- Gives a sliding bar on a conveyor its second clamping point, outside the frame.
- The frame's side is a flat upright face with one M6 thread, 50 mm below the frame's top edge.
- The bar is 30 mm wide and 6 mm thick. It lies on the frame's top and runs out square to the side face.
- An M6 x 12 screw comes down through the bar's slot, 26 mm out from that face, and needs a thread there. The bar must find support level with the frame's top.
- The screw is loosened and tightened at each change of carton.
- Load: its clamping force, and up to 80 N upward from the bar.
- Nothing else stands within 80 mm outside the frame.
- 800 a year.

The shortest way from an upright face to a level thread is an angle. It is cut from 6 mm sheet and bent once, 30 mm wide like the bar it carries.

The thread sets the thickness. An M6 x 12 screw has 6 mm left under the bar, and a 6 mm plate uses all of it, one full diameter. A thinner sheet would need a nut, which someone would have to hold at every change. I use 304, because a coat would be scraped away under the sliding bar.

The level leg reaches 42 mm out, past the screw at 26 mm, and its top is flush with the frame. The bend's outer radius ends at 18 mm, so the thread lies in flat metal. The other leg is 68 mm long, with a 6.6 mm hole 50 mm down. The upward 80 N bends the angle by only about 2 N m, under 20 MPa.

The model, in build123d:

```python
"""Bar bracket."""

from functools import cache
from build123d import *

CLEAR = {3: 3.4, 4: 4.5, 5: 5.5, 6: 6.6, 8: 9, 10: 11, 12: 13.5, 16: 18}
CONVEYOR = (960, 2030)
BAR_WIDTH = 30
BAR_THICK = 6
BAR_BEND = 12
BAR_SCREWS = (450, 506)
BRACKET_TOE, BRACKET_DROP, BRACKET_SCREW = 42, 68, 50
X = Vector(1, 0, 0)
Z = Vector(0, 0, 1)
DOWN = (Align.CENTER, Align.CENTER, Align.MAX)
CUT = Mode.SUBTRACT


def frame(origin, z_dir, x_dir=None):
    return Plane(origin, x_dir or Plane(origin, z_dir=z_dir).x_dir, z_dir).location


def holes(places, diameter, depth, above=0):
    """Holes down each place's z. A tapped hole has its thread's diameter."""
    with Locations(*[p * Pos(0, 0, above) for p in places]):
        Cylinder(diameter / 2, depth + above, align=DOWN, mode=CUT)


def folded(plane, path, thickness, radius, start, end):
    """Bent sheet: path is its outer face, and the metal lies to the left of it."""
    points = [Vector(p) for p in path]
    normals = [Z.cross(b - a).normalized() for a, b in zip(points, points[1:])]
    pairs = list(zip([normals[0], *normals], [*normals, normals[-1]]))
    other = [p + (a + b) * (thickness / (1 + a.dot(b))) for p, (a, b) in zip(points, pairs)]
    with BuildSketch(plane.offset(start)) as section:
        Polygon(*points, *other[::-1], align=None)
        for p, q, (a, b) in list(zip(points, other, pairs))[1:-1]:
            inside, outside = (q, p) if a.cross(b).Z > 0 else (p, q)
            fillet(section.vertices().sort_by_distance(inside)[0], radius)
            fillet(section.vertices().sort_by_distance(outside)[0], radius + thickness)
    extrude(section.sketch, end - start, dir=plane.z_dir)


@cache
def make_bar_bracket():
    with BuildPart() as bracket:
        folded(Plane.XZ, [(BRACKET_TOE, 0), (0, 0), (0, -BRACKET_DROP)], BAR_THICK, BAR_BEND, -BAR_WIDTH / 2, BAR_WIDTH / 2)
        holes([Pos(BAR_SCREWS[1] - CONVEYOR[0] / 2, 0)], 6, BAR_THICK)
        holes([frame((BAR_THICK, 0, -BRACKET_SCREW), X)], CLEAR[6], BAR_THICK)
    return bracket.part


result = make_bar_bracket()
```
